- Lets the hollow cable stem of an outside thruster plug into the hull of a small boat, watertight, and come out again for service.
- Datum: wet face of the hull's recess roof, z = 0, z up into the boat.
- Hull: ASA, 2.5 mm thick, with a 22.2 mm hole. Inside, the roof is flat for 18.9 mm to either side of the hole's centre.
- Inner floor: from z = 10 to 11.5, with a 27 mm hole. The sleeve must pass it, so that a ring can close the gap.
- Stem: 15.85 mm outside, pushed in from below until its top is at z = 12.5. Two O-rings of 1.5 mm cord sit between z = 5 and 10.5. It must not be able to rise by more than about 0.5 mm.
- A 13 mm plug on the leads must pass right through.
- Always under water outside; IP67.
- 600 a year.

The bore does most of the work. From below, an 18 mm mouth tapers to 16 mm over 2 mm and eases the O-rings in. The 16 mm bore runs to z = 13.0, where it steps down to 13.5 mm. The step leaves the stem 0.5 mm of float and still lets the 13 mm plug through.

Outside, the sleeve is 22 mm, flush with the hull's wet face. A 32 mm flange, 3 mm thick, rests on the inside of the hull. It fits the flat roof with about 3 mm to spare on each side and gives the adhesive a broad ring, instead of only the edge of a 2.5 mm skin.

The sleeve runs on to z = 38, well above the inner floor, so a closing ring has a wall to bond to.

ABS bonds well to ASA and doesn't corrode. The part is round throughout, so it is turned from thick-walled tube, which gives the O-rings a smooth bore and needs no mould.

The part in FreeCAD (millimetres):

```python
"""Stem sleeve."""

import FreeCAD as App
import Part
from FreeCAD import Vector

WALL = 2.5
THRUSTER_Z = 45
RECESS_ROOF = 92
STEM_SEAT = 11.5
STEM_LENGTH = 48
STEM_D = 16
STEM_FLOAT = 0.5
HULL_SOCKET_D, HULL_SOCKET_FLANGE, HULL_SOCKET_LENGTH = 22, (32, 3), 38
PLUG_D = 13


def turned(*profile):
    """The solid that a closed profile of (diameter, z) sweeps about z."""
    points = [Vector(d / 2, 0, z) for d, z in profile]
    face = Part.Face(Part.makePolygon(points + points[:1]))
    return face.revolve(Vector(0, 0, 0), Vector(0, 0, 1), 360)


def sleeve(bore, d, flange, length, *step):
    """Outside and bore of a through-hull sleeve, flush at z = 0, whose flange is bonded inside the hull."""
    upper = step[-1][0] if step else bore
    return ([(d, 0), (d, WALL), (flange[0], WALL), (flange[0], WALL + flange[1]), (d, WALL + flange[1]), (d, length - 0.5), (d - 1, length)],
            [(bore + 2, 0), (bore, 2), *step, (upper, length - 1), (upper + 1, length)])


STEM_STOP = THRUSTER_Z + STEM_SEAT + STEM_LENGTH + STEM_FLOAT - RECESS_ROOF  # the step keeps the stem from rising out of its seat in the thruster, and lets the plug pass
STEM_SLEEVE = sleeve(STEM_D, HULL_SOCKET_D, HULL_SOCKET_FLANGE, HULL_SOCKET_LENGTH, (STEM_D, STEM_STOP), (PLUG_D + 0.5, STEM_STOP))

result = turned(*STEM_SLEEVE[0], *reversed(STEM_SLEEVE[1]))
Part.show(result)
```
